Behind the rear axle, on each side of a stand-on cargo trike, a small wheel catches the machine if it rears up, and this part carries that wheel from the inner face of an upright steel skid plate 6.35 mm thick. The bought wheel has a plain 12 mm bore and a hub 40 mm long, must turn freely beside the plate, and must come off with a hand key. When it lands it loads the part with 700 N at the middle of its hub, with bumps up to three times that, in wet and grit; the yearly need is 100.

The wheel overhangs the plate, so bending decides the root. A collar 18 mm across and 3 mm thick keeps the hub off the plate and puts its middle 23.4 mm out. The load of 700 N then gives 16.4 N m, or 97 MPa in the 12 mm root. A bump of three times that reaches 290 MPa, which is why the steel is S355.

The root is a 12 mm plug as long as the plate is thick, to be welded into a hole there. The journal is 11.85 mm, which leaves 0.15 mm in the wheel's bore. It is long enough for 0.7 mm of end play. In the wet, a bare journal of S355 would rust and in time bind in the wheel. Paint can't protect it: a coat of 0.08 mm adds 0.16 mm to the diameter, more than the play. So the journal and the thread are masked when the welded skid is painted, and the journal is coated with waterproof grease before the wheel goes on, and again at each service.

An M6 thread, 12 mm deep in the outer end, takes a screw and washer that hold the wheel. The thread ends well short of the loaded root. All the diameters lie on one axis, so the piece is turned from bar.

The part in CadQuery (millimetres):

```python
"""Tip axle. Drawn from the skid's inner face, into which it is welded."""

import math
import cadquery as cq


def tan(degrees):
    return math.tan(math.radians(degrees))


PLATE_14 = 6.35
PITCH = {3: 0.5, 4: 0.7, 5: 0.8, 6: 1, 8: 1.25, 10: 1.5, 12: 1.75, 20: 1.5, 30: 1.5}
TAP_DRILL = {3: 2.5, 4: 3.3, 5: 4.2, 6: 5, 8: 6.8, 10: 8.5}
TIP_HUB = 40
TIP_BORE = 12
TIP_COLLAR = (18, 3)
TIP_PLAY = 0.35
TIP_AXLE_L = TIP_COLLAR[1] + TIP_HUB + 2 * TIP_PLAY


def blind_tap(top, size, depth):
    """A blind thread, drilled three pitches deeper."""
    drilled, r = depth + 3 * PITCH[size], TAP_DRILL[size] / 2
    return (
        cq.Workplane("XZ")
        .polyline([
            (0, top),
            (size / 2, top),
            (size / 2, top - depth),
            (r, top - depth),
            (r, top - drilled),
            (0, top - drilled - r / tan(59)),
        ])
        .close()
        .revolve(360, (0, 0, 0), (0, 1, 0))
    )


(collar, step), journal = TIP_COLLAR, TIP_BORE - 0.15  # journal and thread are masked from the skid's paint, and the journal is greased
axle = (
    cq.Workplane("XY", origin=(0, 0, -PLATE_14))
    .circle(TIP_BORE / 2)
    .extrude(PLATE_14)
    .faces("<Z").edges().chamfer(1)
    .faces(">Z").workplane()
    .circle(collar / 2)
    .extrude(step)
    .faces(">Z").edges().chamfer(0.3)
    .faces(">Z").workplane()
    .circle(journal / 2)
    .extrude(TIP_AXLE_L - step)
    .faces(">Z").edges().chamfer(0.5)
    .cut(blind_tap(TIP_AXLE_L, 6, 12))
)

result = axle
```
